Under the inner arm of a column-mounted jib hangs an upright that carries a roller bracket. The rollers press on the column and so hold the arm up. Please design the upright; we build 200 a year.

Datum: x from the column's axis along the arm, z from the floor.
- The arm's flat underside is at z = 1,800, 140 mm wide.
- A steel foot plate for the bracket has its top at z = 1,231 and reaches from x = 152 to 232.
- A sloping brace, an 89 mm square tube with cable holes further up, meets the outer face from z = 1,246 to 1,347. It is cut to suit.
- A stop lug, 16 mm thick, sits on the column side from z = 1,595 to 1,735, with its back at x = 160.

Loads: the rollers push outward with up to 14 kN at z = 1,175. The stop takes 5.8 kN sideways at x = 142. All neighbours are weldable steel, painted afterwards.

Everything that meets this upright is weldable steel, so it is a length of S235 box tube, sawn square and welded at both ends. It is 569 mm long, from the foot plate to the arm.

The section is 50.8 × 101.6 × 4.76 mm with the narrow side along the arm. That puts its faces at x = 160, where the lug's back lies, and 211, well inside the foot plate. The wide faces have room for the 89 mm brace, the lug and their welds.

The rollers bend it most at the brace's lower edge: 14 kN × 71 mm = 1.0 kN m on 21 cm³ is 47 MPa. The stop's 5.8 kN, taken as hanging from the arm alone, gives 5.8 × 135 mm on 32 cm³, or 25 MPa.

Welding closes the post at both ends, so a 6 mm hole, 65 mm above the foot, vents it into the brace.

CAD program (build123d, mm):

```python
"""Drop post, upright as built. The origin is the middle of its foot: x = 185.4 from the column's axis, z = 1231.1 from the floor."""

from build123d import *

T13 = 12.7
ARM = (139.7, 139.7, 6.35, 9.5)
ARM_TOP = 1940
ARM_UNDER = ARM_TOP - ARM[1]
POST = (50.8, 101.6, 4.76, 9.5)
BRACE_FOOT = 1246
BRACKET_Z, BRACKET_ROOM = 1132, 61
BRACKET_TOP = BRACKET_Z + BRACKET_ROOM + 2 * T13
POST_FOOT = BRACKET_TOP + T13


def half_section(*points):
    """Corners (diameter, z) of a turned piece as (radius, z); a third number is that corner's chamfer."""
    spots, out = [Vector(p[0] / 2, p[1]) for p in points], []
    for k, p in enumerate(points):
        near = [spots[k - 1], spots[(k + 1) % len(spots)]] if len(p) > 2 else []
        out += [spots[k] + (n - spots[k]).normalized() * p[2] for n in near] or [spots[k]]
    return [(p.X, p.Y) for p in out]


def profile(points, plane=Plane.XZ):
    with BuildSketch(plane) as sketch:
        Polygon(*points, align=None)
    return sketch.sketch


def box_section(size, plane):
    w, h, wall, r = size
    with BuildSketch(plane) as sketch:
        RectangleRounded(w, h, r)
        RectangleRounded(w - 2 * wall, h - 2 * wall, r - wall, mode=Mode.SUBTRACT)
    return sketch.sketch


def plain(at, along, d, length, **more):
    """A drilled hole that keeps its diameter over length."""
    return dict(at=tuple(at), along=tuple(along), d=d, depth=round(length + 0.3 * d + 0.5, 1), **more)


def drillings(holes):
    """What drill, reamer and tap take out."""
    out = []
    for h in holes:
        d, cone = h.get("ream", h["d"]), h["depth"] - 0.3 * h["d"]
        mouth = [(h["tap"], -2), (h["tap"], h["tap_depth"]), (d, h["tap_depth"])] if "tap" in h else [(d, -2)]
        with BuildPart() as cutter:
            revolve(profile(half_section((0, -2), *mouth, (d, cone), (0, h["depth"]))), Axis.Z)
        out.append(Plane(h["at"], z_dir=h["along"]) * cutter.part)
    return out


POST_L = ARM_UNDER - POST_FOOT
POST_HOLES = [plain((POST[0] / 2, 0, BRACE_FOOT + 50 - POST_FOOT), (-1, 0, 0), 6, POST[2])]  # vents the post into the brace

with BuildPart() as post:
    extrude(box_section(POST, Plane.XY), POST_L)
    add(drillings(POST_HOLES), mode=Mode.SUBTRACT)

result = post.part
```
